A drone's lift motors, round underneath, have to stand firmly on square booms, and 600 mounts a year are needed for that. The motor's base is 31 mm across with four M3 threads on a 25 mm circle; the boom is 20 mm wide and flat on top, and two M3 bolts come up through it on its centreline, 25 mm apart, and stand 10 mm above its top; the motor's threads are 7 mm deep. Thrust is up to 38 N upward and torque up to 0.85 N·m, outdoors in dust and drizzle.

Two of the motor's threads lie over the boom, so the bolts through the boom pass the mount and pull the motor down directly. The other two lie 12.5 mm to the sides and are reached by short screws from below.

I mill a 35 mm disc, 4 mm thick, so that the bolts reach 6 mm into the motor, with lips that reach 2 mm down both sides of the boom. They fit it with 0.1 mm a side, and keep the mount square to it.

The side screws' heads would overlap the boom's edge slightly. So they sit in 8 mm counterbores, 1.8 mm deep, which hide a 1.65 mm head and leave a floor of 2.2 mm.

A 15 mm bore in the middle saves weight. Lips, counterbores and bores all open downward, so the mount is milled from its underside. Aluminium stays stiff beside a warm motor.

CAD program (build123d, mm):

```python
"""Motor mount. A saddle on the boom; its top takes a motor base with 4 x M3 on 25."""

from build123d import *

TUBE_FIT = 0.2
CLEAR = {2: 2.2, 2.2: 2.4, 3: 3.4, 4: 4.5}  # clearance holes
BOOM = 20
MOTOR_PCD = 25
MOUNT_D, MOUNT_T, MOUNT_LIP, MOUNT_FLOOR, MOUNT_BORE, MOUNT_COUNTERBORE = 35, 4, 2, 2.2, 15, 8


def facing(point, direction):
    """A place whose z axis points that way."""
    return Location(Plane(point, z_dir=direction))


with BuildPart() as part:
    with BuildSketch():
        Circle(MOUNT_D / 2)
    extrude(amount=-MOUNT_T - MOUNT_LIP)
    with BuildSketch(Plane.XY.offset(-MOUNT_T)):
        Rectangle(2 * MOUNT_D, BOOM + TUBE_FIT)
        with GridLocations(0, MOTOR_PCD, 1, 2):
            Circle(MOUNT_COUNTERBORE / 2)
    extrude(amount=-MOUNT_LIP, mode=Mode.SUBTRACT)
    with Locations(*[facing((0, s * MOTOR_PCD / 2, -MOUNT_T), (0, 0, -1)) for s in (1, -1)]):
        CounterBoreHole(CLEAR[3] / 2, MOUNT_COUNTERBORE / 2, MOUNT_T - MOUNT_FLOOR, MOUNT_T)
    with GridLocations(MOTOR_PCD, 0, 2, 1):
        Hole(CLEAR[3] / 2, MOUNT_T)
    Hole(MOUNT_BORE / 2, MOUNT_T)

result = part.part
```
